- Carries one end of a crossbar, with a sonar and two lamps, above the bow guard of an underwater vehicle.
- Datum: top of the guard tube, where its straight run begins behind a bend. The tube is 6061 aluminium, 25 mm in diameter, and runs level and aft from there. 290 mm aft of the datum it enters a socket 32 mm in diameter, which the support must clear.
- Crossbar: 6061 aluminium, 8 mm thick, 50 mm high, square to the tube. Its lower edge is 35 mm above the datum and its middle 68 mm aft. It ends 19 mm outboard of the tube's axis.
- A cable tie 10 mm wide goes round the tube, centred 142 mm aft of the datum.
- Load: half of about 12 kg, doubled at launch, so 118 N down. The sonar hangs 100 mm ahead of the bar and tips it forward.
- Sea water. Twelve are needed a year, one left and one right per vehicle.

A stock angle gives both things this support needs: an upright leg to set the height and a flat leg for the bar to stand on. I take 35 × 35 × 4 mm in 6061-T6, which welds to the guard and needs only sawing and one notch.

The upright leg stands on the crown of the tube, so the weight goes straight down into it. The flat leg points outboard and gives the bar's end 21 mm of seat. At 285 mm long, the piece starts where the bend ends, stops 5 mm short of the socket and gives a long weld against the sonar's forward tipping.

The tie would be blocked by the leg's welded edge. A 20 mm cutter set 6 mm outside that edge leaves a notch 16 mm wide and 4 mm deep at mid-length, enough for a 10 mm tie. The notch is central, so one piece serves both sides when turned end for end.

CAD program (FreeCAD, mm):

```python
"""Guard angle. As fitted on the left, x points outboard, y down and z aft; the origin lies 35 above the datum and 2 inboard of the tube's axis."""

import FreeCAD as App
import Part
from FreeCAD import Vector

ANGLE_W, ANGLE_T, ANGLE_Y = 35, 4, (-1140, -855)
X = Vector(1, 0, 0)
Z = Vector(0, 0, 1)


def outline(points):
    """A polygon."""
    corners = [Vector(x, y, 0) for x, y in points]
    return Part.Face(Part.makePolygon(corners + corners[:1]))


def drilled(shape, d, point, along, depth):
    return shape.cut(Part.makeCylinder(d / 2, depth, point, along))


ANGLE_NOTCH = (20, Vector(ANGLE_T, ANGLE_W + 6, (ANGLE_Y[1] - ANGLE_Y[0]) / 2), -X, ANGLE_T + 2)  # a cable tie passes here

angle = outline([(0, 0), (ANGLE_W, 0), (ANGLE_W, ANGLE_T), (ANGLE_T, ANGLE_T), (ANGLE_T, ANGLE_W), (0, ANGLE_W)]).extrude(Z * (ANGLE_Y[1] - ANGLE_Y[0]))
angle = drilled(angle, *ANGLE_NOTCH)

result = angle
Part.show(result)
```
